One lid a year, to close and cool a single-board computer on a rover. Datum: case centre, x toward the USB end, y toward the pin header, z from the deck, mm. The base ends at z 5.4, level with the board's top, on a 90 x 61 outline. Lid screws are M2.5 x 20 at (−46.8, ±24.3) and (39.3, ±32.3).

On the board:
- USB stacks, 13.2 wide and 15.9 high, at y 19 and 1, x 27 to 44.5; network socket, 16 wide and 13.5 high, at y −17.75.
- On the −y side: power at x −31.9, HDMI at −10.5, audio at 11.
- Header, 50.6 x 4.9, at (−10, 24.5), plugged from above.
- Ribbon sockets at (3, −16.5) and (−38.5, 0), cables 16 wide.

A 30 mm fan with holes 24 square sits on top at (−16, 0). The computer runs warm.

The lid is a PETG box with 2 mm walls and roof, its top at z 21.6. I print it upside down on the roof. The port notches then open upward and need no support.

The USB stacks reach z 21.3, above the roof's underside at 19.6. Rather than raise the whole lid, I cut the roof open over them, with 0.3 mm clear on each side. The network socket is lower, so its notch stops at 19.5 and the roof runs on above it.

The header gets a 52 x 6.4 mm slot, enough for two rows of plugs, and the ribbon cables 2 x 17 mm slots. A shallow relief outside the HDMI opening makes room for the plug's grip, but only above the joint. A grip 11 mm high reaches down to about z 3.3, where the base's wall still stands 0.8 mm further out. The base needs the same relief, 22 mm wide and 0.8 deep, from z 5.4 down to 2, before it is printed.

A 27 mm hole under the fan passes nearly its full bore. Base and lid share one outline, so the four screw bosses continue the full height and the long screws clamp them in compression.

CAD program (CadQuery, mm):

```python
"""Case lid."""

import cadquery as cq

M25_CLEAR = 2.9
SIDES = (-1, 1)
CASE_L, CASE_W, CASE_H, CASE_WALL, CASE_BOSS_D = 90, 61, 21.6, 2, 7.4
CASE_BOSSES = [(x, s * y) for x, y in ((-46.8, 24.3), (39.3, 32.3)) for s in SIDES]
PI_T = 1.4
PI_Z = 4
PI_TOP = PI_Z + PI_T
GPIO_AT, GPIO_SLOT = (-10, 24.5), (52, 6.4)
PORT_X = 44.5
USB_Y = (19, 1)
USB_BODY = (17.5, 13.2, 15.9)
LAN_Y, LAN_BODY = -17.75, (21, 16, 13.5)
POWER_X = -31.9
HDMI_X = -10.5
AUDIO_X = 11
RIBBON_SLOTS = [(3, -16.5), (-38.5, 0)]
FAN_AT = (-16, 0)
FAN_HOLES = 24
FAN_BORE = 28


def span(size, middle=0):
    return middle - size / 2, middle + size / 2


def grid(along_x, along_y):
    return [(i * along_x / 2, j * along_y / 2) for i in SIDES for j in SIDES]


def block(x, y, z):
    """A box between the given limits."""
    return cq.Workplane("XY", origin=(x[0], y[0], z[0])).box(
        x[1] - x[0], y[1] - y[0], z[1] - z[0], centered=False
    )


def slab(size, corner, z):
    """A plate with round corners."""
    return (
        cq.Workplane("XY", origin=(0, 0, z[0]))
        .rect(*size)
        .extrude(z[1] - z[0])
        .edges("|Z")
        .fillet(corner)
    )


def is_neck(edge):
    at = edge.Center()
    return (-45.1 < at.x < 0 and abs(at.y) < 24) or (0 < at.x < 39 and abs(at.y) < 31)


def case_body(z):
    """The outline that base and lid share, with its four screw bosses."""
    return (
        slab((CASE_L, CASE_W), 3, z)
        .pushPoints(CASE_BOSSES)
        .circle(CASE_BOSS_D / 2)
        .extrude(z[1] - z[0])
        .edges("|Z")
        .filter(is_neck)
        .fillet(6)
    )


def case_room(z):
    return slab((CASE_L - 2 * CASE_WALL, CASE_W - 2 * CASE_WALL), 2, z)


far, side, play = (PORT_X - 4, CASE_L / 2), (-CASE_W / 2, CASE_WALL - CASE_W / 2), 0.6
height_all = CASE_H - PI_TOP
fan_screws = [(FAN_AT[0] + x, FAN_AT[1] + y) for x, y in grid(FAN_HOLES, FAN_HOLES)]

lid = (
    case_body((PI_TOP, CASE_H))
    .cut(case_room((PI_TOP, CASE_H - CASE_WALL)))
    .pushPoints(CASE_BOSSES + fan_screws)
    .circle(M25_CLEAR / 2)
    .cutBlind(height_all)
    .pushPoints([FAN_AT])
    .circle((FAN_BORE - 1) / 2)
    .cutBlind(height_all)
    .pushPoints([GPIO_AT])
    .rect(*GPIO_SLOT)
    .cutBlind(height_all)
    .pushPoints(RIBBON_SLOTS)
    .rect(2, 17)
    .cutBlind(height_all)
)
for y in USB_Y:
    lid = lid.cut(block((PORT_X - USB_BODY[0] - play / 2, far[1]), span(USB_BODY[1] + play, y), (PI_TOP, CASE_H)))
lid = lid.cut(block(far, span(LAN_BODY[1] + play, LAN_Y), (PI_TOP, PI_TOP + LAN_BODY[2] + play)))
for x, width, height in ((POWER_X, 8.6, 3.6), (HDMI_X, 16, 7), (AUDIO_X, 7, 6.6)):
    lid = lid.cut(block(span(width, x), side, (PI_TOP, PI_TOP + height)))
lid = lid.cut(block(span(22, HDMI_X), (side[0], side[0] + 0.8), (PI_TOP, PI_TOP + 10)))  # relief for the plug's grip

result = lid
```
